A work stand rests on smooth, often wet concrete through four sloping steel legs. Each leg needs a foot that grips the floor and keeps the metal off it.

The leg is a round tube, 25 mm outside, cut square. Taking that cut end as datum, a 6 mm drain hole is centred 52 mm up the leg and must stay open. In use the leg leans 31° to 64° from upright; folded and stood up, it leans about 2°. It may lean any way round the foot's axis, as the foot isn't lined up when fitted.

The floor pushes up with as much as 382 N. The foot goes on by hand after the leg is coated, with no glue or fastener, and must resist water and oil. The yearly need is 80,000.

Grip and hand fitting call for rubber. NBR copes with oil, and a round cup needs no lining up.

The bore is 24 mm, 1 mm under the leg, so the cup holds by its own stretch. It reaches 27 mm up the leg and stops 22 mm short of the drain hole's edge.

At 31° or more the foot stands on its lower edge, so that is where the rubber has to be. The cup widens from 30 mm at the mouth to 35.5 mm near the floor, and the sole is 7 mm thick. At a 35° lean about 6 mm of rubber lies between the tube's sharp end and the floor, and nearly the same at 64°. The edge has a 3 mm radius. A shallow 60 mm crown meets the floor when the folded stand is upright.

The cap is compression moulded and parted at its widest rim, so both halves of the mould draw off freely.

The part in FreeCAD (millimetres):

```python
"""Foot cap. The origin is the lowest point of the crown, with z up the leg; the leg's cut end rests at z = FOOT_SOLE."""

import math

import FreeCAD as App
import Part
from FreeCAD import Vector

FOOT_H = 34
FOOT_TOP_D = 30
FOOT_CROWN_R = 60
FOOT_CROWN = 15  # degrees, to each side
FOOT_EDGE_R = 3
FOOT_TAPER = 5.5  # degrees
FOOT_RIM_R = 1
FOOT_SOLE = 7
FOOT_BORE = 24  # before it is stretched onto the leg


def arc_point(center, radius, angle):
    """Point on an arc, with the angle in degrees from straight down."""
    a = math.radians(angle)
    return center + Vector(radius * math.sin(a), 0, -radius * math.cos(a))


crown_center = Vector(0, 0, FOOT_CROWN_R)
edge_center = arc_point(crown_center, FOOT_CROWN_R - FOOT_EDGE_R, FOOT_CROWN)
edge_end = 90 + FOOT_TAPER

crown = Part.Arc(
    Vector(0, 0, 0),
    arc_point(crown_center, FOOT_CROWN_R, FOOT_CROWN / 2),
    arc_point(crown_center, FOOT_CROWN_R, FOOT_CROWN),
).toShape()
edge = Part.Arc(
    arc_point(crown_center, FOOT_CROWN_R, FOOT_CROWN),
    arc_point(edge_center, FOOT_EDGE_R, (FOOT_CROWN + edge_end) / 2),
    arc_point(edge_center, FOOT_EDGE_R, edge_end),
).toShape()
sides = Part.makePolygon([
    arc_point(edge_center, FOOT_EDGE_R, edge_end),
    Vector(FOOT_TOP_D / 2, 0, FOOT_H),
    Vector(FOOT_BORE / 2, 0, FOOT_H),
    Vector(FOOT_BORE / 2, 0, FOOT_SOLE),
    Vector(0, 0, FOOT_SOLE),
    Vector(0, 0, 0),
])

profile = Part.Face(Part.Wire([crown, edge] + sides.Edges))
foot = profile.revolve(Vector(0, 0, 0), Vector(0, 0, 1), 360)
rim = [e for e in foot.Edges if e.BoundBox.ZMin > FOOT_H - 0.01]
foot = foot.makeFillet(FOOT_RIM_R, rim)

result = foot
Part.show(result)
```
